The link between shoulder and elbow of a robot arm that two people must be able to lift. Distances run along its axis from the floor of the shoulder's socket.
- Shoulder socket: bore 128, 14 deep, outside 150; sixteen radial M5×20 screws at 7.
- Elbow socket: bore 98, 12 deep, outside 116, facing the first on the same axis, its floor at 463.5; sixteen radial M4×16 screws 6 from that floor.
- All these screws are countersunk, and their heads lie 1.8 under the socket's outside, beneath a rubber band. Both rings start half a pitch, 11.25°, from one line along the arm. The first screw of each stands 1.5° further from that line, and clocks the joint. Seen from the elbow, it stands anticlockwise of the line at the shoulder, and clockwise of it at the elbow.
- An O-ring of 1.5 lies in each socket's corner, and a rubber ring fills the gap of 5.5 or 3.5 at each mouth.
- Two hose clamps, bands 22 wide, at 209.5 and 415.5.
- Leads run through the middle.
- Load: 505 N m of bending at the shoulder.
- Touched by people; dusty hall.
- 200 a year.

Bending and low mass ask for a closed tube, while the two sockets ask for thick ends of different size. One hollow casting gives both. A tube with welded ends would need machining after it had warped. I sand cast it in A356 over one core, held through both open ends, and turn the spigots afterwards.

The body narrows from 150 in a hollow curve to a waist of 110, and ends at 116. The waist is straight from 197.5 to 431.5, so both clamp bands lie on a true cylinder. With walls of 5, its section modulus is 41,400 mm³, and 505 N m gives 12 MPa.

Inside the spigots the bore drops to 104 and 78. That leaves walls of 12 and 10 for the radial threads, which go right through. Toward the elbow the hollow closes at 45°, so the metal thickens gradually. Chamfers of 2.1 on both spigots squeeze the O-rings. The threads lead past the O-rings into the hollow, so the screws go in with thread lock, which closes that way to dust.

CAD program (build123d, mm):

```python
"""Upper arm. z runs toward the elbow from the body's face at the shoulder, which lies 19.5 from the floor of the shoulder's socket."""

import math
from dataclasses import dataclass, replace
from types import SimpleNamespace
from build123d import *

UPPER_ARM = 607
SLIP = 0.04
BAND_T = 1.5
SPLINE_Z = 2
PILOT_H, CARRIER_T, LEDGE_T, PLATE_T, SPACER_H, BOARD_T = 3, 8, 6, 6, 3, 1.6
CLIP_GROOVE = 1.1
CLIP_LAND = 1.4
HUB_H = 4
HUB_PILOT = 2.5
HUB_CROWN = 2
READ_GAP, SHIM = 1, 0.5
RING_KEY = 1.5  # one ring screw stands so many degrees out of step and clocks the joint
SPIGOT_CHAMFER = 2.1
RING_SUNK = 0.3  # the ring screws' heads lie so far under the seat of the rubber band that covers them
HEAVY_LEAD, LIGHT_LEAD = 3.6, 2.2  # over the insulation of fine-stranded FEP wire of 4 and 1.5 mm2
PITCH = {2: 0.4, 2.5: 0.45, 3: 0.5, 4: 0.7, 5: 0.8, 6: 1, 8: 1.25, 10: 1.5, 16: 2}
LARGE_BOARD = SimpleNamespace(
    name="138", d=138, bore=26, holes_r=65, notch_x=48, notch_w=28, pad=(-30, 30, 20, 38), phases=6, poles=7.2, inlet="tube", lying=None, plugs=dict(power=32.5, motor=31),
    sockets=dict(tube_power=(-53, -2), neck_power=(53, -2), tube_bus=(-50, -22), neck_bus=(-20, -50), motor=(0, 43), brake=(36, -12), encoder=(16, -48)))
MEDIUM_BOARD = SimpleNamespace(
    name="106", d=106, bore=20, holes_r=49, notch_x=44, notch_w=26, pad=(-28, 28, 17, 33), phases=3.5, poles=5, inlet="neck", lying=(19, 24.5, 4.2), plugs=dict(power=25, motor=24),
    sockets=dict(tube_power=(-38, -9), neck_power=(31, 12), tube_bus=(-39, -21), neck_bus=(-16, -41), motor=(0, 36.1), brake=(26, -30), encoder=(14, -39)))


class Module:
    """One size of joint. Screws are (thread, length, circle's radius); the stations along z follow from the sizes."""

    def __init__(s, **sizes):
        vars(s).update(sizes)
        s.r, s.neck_r = s.d / 2, s.d / 2 - 1
        s.band_r, s.room_r = s.neck_r - BAND_T, s.r - s.wall
        s.spigot_z = -s.gap - s.grip
        s.spline_end = SPLINE_Z + s.spline_h
        s.outer_z, s.outer_end = s.spline_end + 2, s.brim_z - s.brim_t
        s.cam_z = s.cam_end - s.cam_h
        s.seal_plate_z = s.brim_z + 0.5
        s.seal_plate_end = s.seal_plate_z + s.seal_plate_t
        s.stack_z = s.seal_plate_end + 1.5 + s.winding
        s.stack_end = s.stack_z + s.stack
        s.floor_z = s.stack_end + s.winding + PILOT_H + 1
        s.pilot_r = s.stator / 2 - 2
        s.carrier_z, s.ledge_z, s.brake_z = s.floor_z - PILOT_H, s.floor_z + LEDGE_T, s.floor_z + CARRIER_T
        s.rear_bearing_z = s.carrier_z + CLIP_LAND + CLIP_GROOVE
        s.rear_bearing_end = s.rear_bearing_z + s.bearing[2]
        s.brake_end = s.brake_z + s.brake_h
        s.hub_z = s.brake_end + s.hub_lift
        s.shaft_end, s.track_z = s.hub_z + HUB_H, s.hub_z + 2 * HUB_H
        s.plate_z = s.track_z + READ_GAP
        s.plate_end, s.tube_top = s.plate_z + PLATE_T, s.plate_z + s.tube_bearing[2]
        s.tube_shoulder = s.shaft_end + 1
        s.thread_z, s.hub_top = s.tube_shoulder + SHIM + HUB_PILOT, s.tube_top + HUB_CROWN
        s.board_z = s.plate_end + SPACER_H
        s.post_z = s.board_z + BOARD_T
        s.boss_z = s.post_z + s.post_h
        s.pillar_r, s.leg_r = s.board.holes_r, s.board.holes_r - 4.5
        s.flats, s.encoder_seat = s.bearing[0] - 2, s.bearing[0] - 1.5
        s.lead_r, s.riser_x = s.brake / 2 + 1 + s.motor_lead / 2, s.stator / 2 + 6.5 + s.power_lead / 2
        s.slant = math.degrees(math.atan((s.rim[1] - s.rim[0]) / s.d))
        s.rim_plane = Plane(Pos(0, 0, sum(s.rim) / 2) * Rot(0, -s.slant, 0))
        s.neck_mouth = Location(Plane((s.neck + s.gap, 0, s.axis), x_dir=(0, 0, 1), z_dir=(1, 0, 0)))


LARGE = Module(
    size=32, d=152, wall=5, axis=90, neck=97.5, top=200, rim=(138, 180), blend=10, gap=5.5, grip=14, bevel=(20, 12), dish=(4, 14), badge=15,
    spigot=128, ring_screw=(5, 20), screws=16, output_seal=(145, 7),
    gear=142, spline=110, spline_h=20, race_r=57.5, brim_z=50, brim_t=4, gear_screw=(5, 35, 66), flange_screw=(5, 45, 50),
    cam_seat=38, cam_end=21, cam_h=14, cam_screw=(4, 20, 23), collar=55, collar_h=8, seal_plate_t=7, shaft_seal=(63, 5),
    stator=115, air_gap=72, rotor_bore=42, stack=30, winding=7, bearing=(35, 47, 7), shaft_bore=30, carrier_screw=(4, 20),
    brake=88, brake_h=22, brake_screw=(4, 25, 39), hub_lift=2, tracks=(27, 33), leg=28, leg_screw=(4, 40), leg_angle=8, post_h=25, board=LARGE_BOARD,
    tube=28, tube_bore=23, tube_end=26, shim=37, tube_bearing=(30, 37, 4), power_lead=HEAVY_LEAD, through_lead=HEAVY_LEAD, motor_lead=2.6, slot=28,
    bearing_name="6807", tube_bearing_name="6706", motor_nm=4.4, brake_nm=5, rated=280, peak=433,
    grams=dict(flexspline=330, spline=610, cam=330, inner=740, outer=890, stator=1250, rotor=520, brake=680, disc=50, ring=28))
MEDIUM = Module(
    size=25, d=118, wall=4.5, axis=64, neck=72, top=155, rim=(102, 131), blend=6, gap=3.5, grip=12, bevel=(15, 9), dish=(2.5, 11), badge=13,
    spigot=98, ring_screw=(4, 16), screws=16, output_seal=(112, 6),
    gear=110, spline=85, spline_h=14, race_r=45, brim_z=38, brim_t=3, gear_screw=(4, 30, 51), flange_screw=(4, 35, 38.5),
    cam_seat=32, cam_end=15, cam_h=9, cam_screw=(3, 16, 19.25), collar=45, collar_h=7, seal_plate_t=5, shaft_seal=(55, 4),
    stator=85, air_gap=54, rotor_bore=34, stack=20, winding=5, bearing=(30, 42, 7), shaft_bore=24, carrier_screw=(3, 16),
    brake=68, brake_h=16, brake_screw=(3, 20, 30), hub_lift=1, tracks=(24, 29), leg=22, leg_screw=(3, 35), leg_angle=8, post_h=12, board=MEDIUM_BOARD,
    tube=22, tube_bore=18, tube_end=20, shim=28, tube_bearing=(25, 32, 4), power_lead=HEAVY_LEAD, through_lead=LIGHT_LEAD, motor_lead=2.2, slot=24,
    bearing_name="6806", tube_bearing_name="6705", motor_nm=2, brake_nm=2.4, rated=140, peak=204,
    grams=dict(flexspline=150, spline=250, cam=130, inner=330, outer=400, stator=480, rotor=210, brake=300, disc=25, ring=18))
UPPER_LENGTH = UPPER_ARM - LARGE.neck - LARGE.gap - MEDIUM.neck - MEDIUM.gap
UPPER_WAIST, UPPER_FLARE, UPPER_WALL = 110, (178, 412), 5  # the waist lies between the flares


def outline(corners, plane=Plane.XZ):
    """A closed sketch through corners (u, v); a third number is a chamfer, or, if negative, a radius."""
    with BuildSketch(plane) as sketch:
        Polygon(*[c[:2] for c in corners], align=None)
        for u, v, size in (c for c in corners if len(c) > 2 and c[2]):
            corner = sketch.vertices().sort_by_distance((u, v, 0))[0]
            chamfer(corner, size) if size > 0 else fillet(corner, -size)
    return sketch.sketch


@dataclass(frozen=True)
class Drilling:
    """A hole that starts at place and runs down its z."""

    place: Location
    d: float
    depth: float
    tap: float = 0
    tap_depth: float = 0
    pitch: float = 0
    sink: float = 0
    counterbore: tuple = ()
    ream: bool = False
    through: bool = False

    def at(self, place):
        return replace(self, place=place * self.place)


def tapped(places, thread, depth, through=False, pitch=0):
    pitch = pitch or PITCH[thread]
    return [Drilling(p, round(thread - pitch, 2), depth if through else math.ceil(depth + 2.5 * pitch), thread, depth, pitch, through=through) for p in places]


def drill(holes):
    """Cuts the holes from the part that is being built."""
    tools = []
    for h in holes:
        r = (h.tap or h.d) / 2
        if h.counterbore:
            side = [(h.counterbore[0] / 2, 0), (h.counterbore[0] / 2, -h.counterbore[1]), (r, -h.counterbore[1])]
        else:
            side = [(h.sink / 2, 0), (r, r - h.sink / 2)] if h.sink else [(r, 0)]
        if h.tap and not h.through:
            side += [(r, -h.tap_depth), (h.d / 2, -h.tap_depth)]
        side += [(r, -h.depth), (0, -h.depth)] if h.through else [(h.d / 2, -h.depth), (0, -h.depth - 0.3 * h.d)]
        section = Face(Wire.make_polygon([(u, 0, v) for u, v in [(0, 0.3), (side[0][0], 0.3), *side]]))
        tools.append(Solid.revolve(section, 360, Axis.Z).moved(h.place * Rot(0, 0, 90)))
    add(tools, mode=Mode.SUBTRACT)


def ring_places(s, radius):
    """The radial screws of a coupling, looking outward."""
    angles = [360 * (k + 0.5) / s.screws + RING_KEY * (k == 0) for k in range(s.screws)]
    return [Rot(0, 0, a) * Pos(radius, 0, -s.gap - s.grip / 2) * Rot(0, 90, 0) for a in angles]


def spigot_bore(s):
    """Radius inside a hollow spigot."""
    return math.floor(s.band_r - s.ring_screw[1] - 1)


def spigot_holes(s, through=False):
    thread, length = s.ring_screw
    reach = s.spigot / 2 - (s.band_r - RING_SUNK - length)
    return tapped(ring_places(s, s.spigot / 2), thread, s.spigot / 2 - spigot_bore(s) + 0.5 if through else math.ceil(reach + 1.5 * PITCH[thread]), through)


UPPER_TOP = Pos(0, 0, UPPER_LENGTH) * Rot(180, 0, 0)  # the coupling at the elbow


def upper_arm_waist():
    """The half section of the waisted body between the two shoulders."""
    root, waist, top = LARGE.neck_r, UPPER_WAIST / 2, MEDIUM.neck_r
    with BuildSketch(Plane.XZ) as sketch:
        with BuildLine():
            TangentArc((waist, UPPER_FLARE[0]), (root, 0), tangent=(0, -1))
            Line((waist, UPPER_FLARE[0]), (waist, UPPER_FLARE[1]))
            TangentArc((waist, UPPER_FLARE[1]), (top, UPPER_LENGTH), tangent=(0, 1))
            Polyline((top, UPPER_LENGTH), (0, UPPER_LENGTH), (0, 0), (root, 0))
        make_face()
    return sketch.sketch


def spigot_section(s):
    return outline([(0, s.spigot_z), ((s.spigot - SLIP) / 2, s.spigot_z, SPIGOT_CHAMFER), ((s.spigot - SLIP) / 2, 0), (0, 0)])


def upper_arm_room():
    """The half section of the hollow, which narrows at 45 degrees into both spigots"""
    a, b, waist, low, high = spigot_bore(LARGE), spigot_bore(MEDIUM), UPPER_WAIST / 2 - UPPER_WALL, LARGE.spigot_z, UPPER_LENGTH - MEDIUM.spigot_z
    widest, last = (a + 14, 18), (waist, UPPER_LENGTH - 4 - waist + b)
    with BuildSketch(Plane.XZ) as sketch:
        with BuildLine():
            TangentArc((waist, UPPER_FLARE[0]), widest, tangent=(0, -1))
            Polyline((waist, UPPER_FLARE[0]), last, (b, UPPER_LENGTH - 4), (b, high), (0, high), (0, low), (a, low), (a, 4), widest)
        make_face()
        fillet([sketch.vertices().sort_by_distance(corner)[0] for corner in (widest, last)], 8)
    return sketch.sketch


def upper_arm_holes():
    return spigot_holes(LARGE, True) + [h.at(UPPER_TOP) for h in spigot_holes(MEDIUM, True)]


with BuildPart() as part:
    revolve(upper_arm_waist(), Axis.Z)
    revolve(spigot_section(LARGE), Axis.Z)
    revolve(UPPER_TOP * spigot_section(MEDIUM), Axis.Z)
    revolve(upper_arm_room(), Axis.Z, mode=Mode.SUBTRACT)
    drill(upper_arm_holes())

result = part.part
```
